- A wire stirrup pulls sideways on a robot's rod and swings on it with every stroke. This part is the pivot for one of the stirrup's eyes.
- Datum: the rod's axis; all distances are measured square to it.
- Seat on the rod: a round pocket 10.5 across, with its floor at 8 mm and an M4 thread in the middle. The rod's surface is at 9.5 mm.
- Eye: 10 mm inside, of 2.5 mm wire, centred at 13 mm.
- Load: 40 N steady, swinging up to 42° each way, 100 strokes a minute over two shifts.
- No grease, since wrapped food passes below.
- 7200 a year.

Dry running against steel wire over food points to acetal. The wire is round, so on a new neck it bears only on a narrow line and beds in. Once its groove is 0.2 mm deep and 1.4 mm wide, about 10 mm² carries the 40 N. That is 4 MPa, still a light load for acetal.

The groove goes on deepening, though. A full stroke of 84° slides 7.2 mm, so two shifts of eight hours slide about 690 m a day. Dry acetal on smooth steel loses roughly 1.3 mm³ per million newton-metres. In 300 days that is some 11 mm³, or a groove about 0.8 mm deep in a wall of 2.85 mm. So the bush is a wearing part, and a run on the real wire must still show how often to change it.

The bush is a plain turned part: at 7200 a year a bar lathe makes it in one go, and there is no mould to pay for. Its neck is 9.8 mm across, which leaves the eye 0.2 mm of play and fits the 10.5 mm pocket.

The neck is 6.5 mm long, so from the pocket's floor at 8 mm it reaches 14.5 mm. Between the rod's surface and the head the wire then has 5 mm of room for its 2.5 mm and can't be pinched. The head, 12 mm across and 2 mm thick, is wider than the eye and keeps it on. It also gives the screw's head a full seat. The bore is 4.1 mm for the M4 screw.

The part in CadQuery (millimetres):

```python
"""Spring bush. A stirrup's eye swings on it. z = 0 is the pocket's floor, 8 mm from the rod's axis, and z runs outward."""

import cadquery as cq

LINK_PIN = 9.8
LINK_NECK = 6.5
LINK_BUSH = 8.5
LEAD = 0.5  # chamfer on the head's outer edge

bush = (
    cq.Workplane("XY")
    .circle(LINK_PIN / 2)
    .extrude(LINK_NECK)
    .faces(">Z")
    .workplane()
    .circle(6)
    .extrude(LINK_BUSH - LINK_NECK)
    .faces(">Z")
    .edges()
    .chamfer(LEAD)
    .faces(">Z")
    .workplane()
    .hole(2 * 2.05)
)

result = bush
```
